A sheet loader carries its load on two hollow arms. Design the lower half of the right one, which closes the box. Measure across from the arm's inner face, along from its root end, and up from its underside.

- The upper half is 1,182 long. Its deck is 165 wide, with its underside at 155; its inner wall ends at 5.
- A cassette puts 5.35 kN on the arm, centred 627 from the root. The arm is held through a 195 x 125 block on its outer wall, from 7 to 202.
- A drive shaft crosses at 407 along, 81 up, and ends 60 across. Its sprocket, 63 in diameter, spans 26 to 54 across. Idlers of that diameter sit 78 before and behind it. All must come out from below.
- A hoist chain, 20 wide, passes vertically at 135 across, 21 along.
- 20 a year.

The upper half brings deck and inner wall, so this half needs a floor and an outer wall. One fold in 5 mm S235 sheet gives both, and leaves the upper half open for welding its inner fittings first. The floor is 165 wide and the wall rises to 155, under the deck.

The hatch is 270 mm long, against 219 over both idlers. It reaches from 17 to 107 mm across. To leave its shaft, the sprocket must slide at least 34 mm outward, which takes it to about 88, and then it can drop out. Four tapped M5 holes beyond the hatch's ends hold a cover.

A notch 28 wide and 33 deep in the root end lets the chain through. The load's moment about the block, about 2.8 kN m, reaches the wall as roughly 11 MPa of shear round the block's edge, so 5 mm is ample.

CAD program (FreeCAD, mm):

```python
"""Right arm bottom. x counts from the inner face, z from the underside; the root end is at y = -63, and the arm runs from there toward -y."""

import math
import FreeCAD as App
import Part
from FreeCAD import Vector

SIDES = (-1, 1)  # left, right
POST_X = 1160
STRIP_T = 8
CHAIN_WAY, CHAIN_WAY_L = 28, 24  # room for one fall of the lift chain in head plate and arm
TEETH = 14
CHAIN_PITCH = 15.875  # 10B-1
ARM_W, ARM_H, ARM_T, ARM_R = 165, 160, 5, 6
ARM_X, ARM_ROOT, ARM_TIP = 1025, -63, -1245  # inner face, and the two ends
HATCH_X = 62
HATCH_W = 90
HATCH_L = 270
HATCH_SCREWS = (70, 296)
GUIDE_D = 80
GUIDE_Y = -STRIP_T - GUIDE_D / 2  # the front axle, which also carries the sheave
TRUSS_Y = (-600, -340)
PULL_Y = sum(TRUSS_Y) / 2


def grid(wide, high):
    return [(a * wide / 2, b * high / 2) for a in SIDES for b in SIDES]


def pitch_radius(pitch):
    return pitch / 2 / math.sin(math.pi / TEETH)


ANCHOR_Y = GUIDE_Y - pitch_radius(CHAIN_PITCH)


def folded():
    """The section of the bent sheet, at the arm's root."""
    def at(x, z):
        return Vector(x, ARM_ROOT, z)

    def bend(radius):
        d = radius * math.sqrt(0.5)
        return Part.Arc(at(cx, cz - radius), at(cx + d, cz - d), at(cx + radius, cz)).toShape()

    def line(a, b):
        return Part.LineSegment(at(*a), at(*b)).toShape()

    cx, cz = ARM_W - ARM_T - ARM_R, ARM_T + ARM_R  # centre of the bend
    top = ARM_H - ARM_T
    return Part.Face(Part.Wire([
        line((0, 0), (cx, 0)),
        bend(ARM_R + ARM_T),
        line((ARM_W, cz), (ARM_W, top)),
        line((ARM_W, top), (ARM_W - ARM_T, top)),
        line((ARM_W - ARM_T, top), (ARM_W - ARM_T, cz)),
        bend(ARM_R),
        line((cx, ARM_T), (0, ARM_T)),
        line((0, ARM_T), (0, 0)),
    ]))


def rounded_cutter(x, y, wide, high, radius):
    """A block with rounded upright edges, centred on (x, y), that goes through the bottom sheet."""
    block = Part.makeBox(wide, high, ARM_T + 2, Vector(x - wide / 2, y - high / 2, -1))
    upright = [e for e in block.Edges if e.BoundBox.ZLength > ARM_T]
    return block.makeFillet(radius, upright)


def chain_notch():
    """The way of the lift chain's dead fall through the arm's root."""
    return rounded_cutter(POST_X - ARM_X, ARM_ROOT, CHAIN_WAY, 2 * (ARM_ROOT - ANCHOR_Y) + CHAIN_WAY_L, 5)


arm = folded().extrude(Vector(0, ARM_TIP - ARM_ROOT, 0))

cutters = [rounded_cutter(HATCH_X, PULL_Y, HATCH_W, HATCH_L, 8)]
for x, y in grid(*HATCH_SCREWS):
    cutters.append(Part.makeCylinder(5 / 2, ARM_T + 2, Vector(HATCH_X + x, PULL_Y + y, -1)))
cutters.append(chain_notch())

result = arm.cut(cutters)
Part.show(result)
```
